- The surface under a scooter rider's foot. It must grip wet soles and last outdoors in sun and rain.
- It lies in a recess of a plastic deck: 266 mm long, 114 mm wide and 2 mm deep, with cut-off, rounded corners.
- Datum: the recess's inner end, on its centreline. The floor is flat up to 210 mm, then turns up by 25 degrees with a radius of 32 mm.
- Deck screws with 4 mm hexagon sockets lie under it. They have six places, at 42 and 182 mm, on the centreline and 48 mm to each side; a rear deck uses four of them and a front deck two. Staff must reach them with the pad in place.
- Load: a quarter of a 100 kg rider, or all of them for a moment.
- Four per machine, so 12,000 a year.

Wet soles, sun and rain call for EPDM. The pad is pressed in a mould, already bent to the deck's 25 degree kick, so it doesn't try to peel off where the floor turns up.

It is 3 mm thick in a 2 mm recess. The tread stands 1 mm proud of the deck's rim, while the rim still guards the pad's edge from shoes. A gap of 0.2 mm all round lets a pad of nominal size drop in. Moulded rubber varies by about 0.5%, or 1.3 mm in the length, so the longest pads are squeezed in by 0.9 mm; that takes less than 10 N, and the glue then holds them flat.

The top has 23 oblong dimples, 17 x 8 mm and 1.8 mm deep, which give edges for the sole and leave 1.2 mm of rubber beneath. The last ones run 3 mm into the kick's bend, where 1.1 mm is left, and all stay clear of the screws.

Six 5.5 mm holes, one for each place, let a 4 mm key through to the deck's screws, so one pad fits every deck and a deck comes off without tearing the pad. It is held by glue, which spreads the load over the whole area. EPDM takes glue badly, so its underside is roughened, cleaned and primed first.

The model, in CadQuery:

```python
"""Deck pad. x runs outward along the deck and z up; the recess's inner end lies at x = 83, and its flat floor at z = 17."""

import math
import cadquery as cq

BEAM_Y = 48
DECK_IN = 78
DECK_OUT = 354
DECK_WIDTH = 124
DECK_TOP = 19
DECK_RIM = 5
KICK_X, KICK, KICK_R = 300, 25, 30
DECK_SCREW_X = (125, 265)
PAD, PAD_SUNK, DIMPLE, DIMPLE_PITCH = 3, 2, (17, 8), (41, 19)


def tan(degrees):
    return math.tan(math.radians(degrees))


def deck_plan(inset):
    y = DECK_WIDTH / 2
    half = [(DECK_IN, y - 36), (DECK_IN + 20, y), (DECK_OUT - 24, y), (DECK_OUT, y - 34)]
    points = [(x, -v) for x, v in half] + half[::-1]
    plan = cq.Wire.makePolygon([cq.Vector(x, v, 0) for x, v in points], close=True)
    plan = plan.fillet2D(26, plan.Vertices())
    return cq.Workplane(plan).toPending().offset2D(-inset)


def under_deck(depth):
    """All that lies lower than this depth under the deck's rim, which turns up at its outer end."""
    z, x, end = DECK_TOP - depth, KICK_X + depth * tan(KICK / 2), DECK_OUT + 20
    radius, angle = KICK_R + depth, math.radians(KICK)
    return (
        cq.Workplane("XZ")
        .moveTo(DECK_IN - 20, -10)
        .lineTo(DECK_IN - 20, z)
        .lineTo(x - radius * tan(KICK / 2), z)
        .tangentArcPoint((radius * math.sin(angle), radius * (1 - math.cos(angle))))
        .lineTo(end, z + (end - x) * tan(KICK))
        .lineTo(end, -10)
        .close()
        .extrude(DECK_WIDTH, both=True)
    )


DECK_SCREWS = [(x, y) for x in DECK_SCREW_X for y in (-BEAM_Y, 0, BEAM_Y)]

pitch, row = DIMPLE_PITCH
first = DECK_IN + 25
dimples = [(first + k * pitch / 2, j * row) for j in range(-2, 3) for k in range(10)
           if (abs(j) == 1 and k in (2, 4, 6, 8)) or (j == 0 and k in (0, 3, 5, 7, 9)) or (abs(j) == 2 and k % 2)]
top = DECK_TOP - PAD_SUNK + PAD

pad = (
    deck_plan(DECK_RIM + 0.2)
    .extrude(60)
    .intersect(under_deck(PAD_SUNK - PAD))
    .cut(under_deck(PAD_SUNK))
)

dimple = (
    cq.Workplane("XY")
    .box(*DIMPLE, 2.8, centered=(True, True, False))
    .edges("|Z")
    .fillet(DIMPLE[1] / 2 - 0.5)
    .translate((0, 0, top - 1.8))
    .val()
)
pad = pad.cut(cq.Workplane("XY").pushPoints(dimples).eachpoint(lambda loc: dimple.moved(loc)))

# a key reaches the deck's screws through these
screw_holes = (
    cq.Workplane("XY", origin=(0, 0, top - PAD - 1))
    .pushPoints(DECK_SCREWS)
    .circle(5.5 / 2)
    .extrude(PAD + 2)
)

result = pad.cut(screw_holes)
```
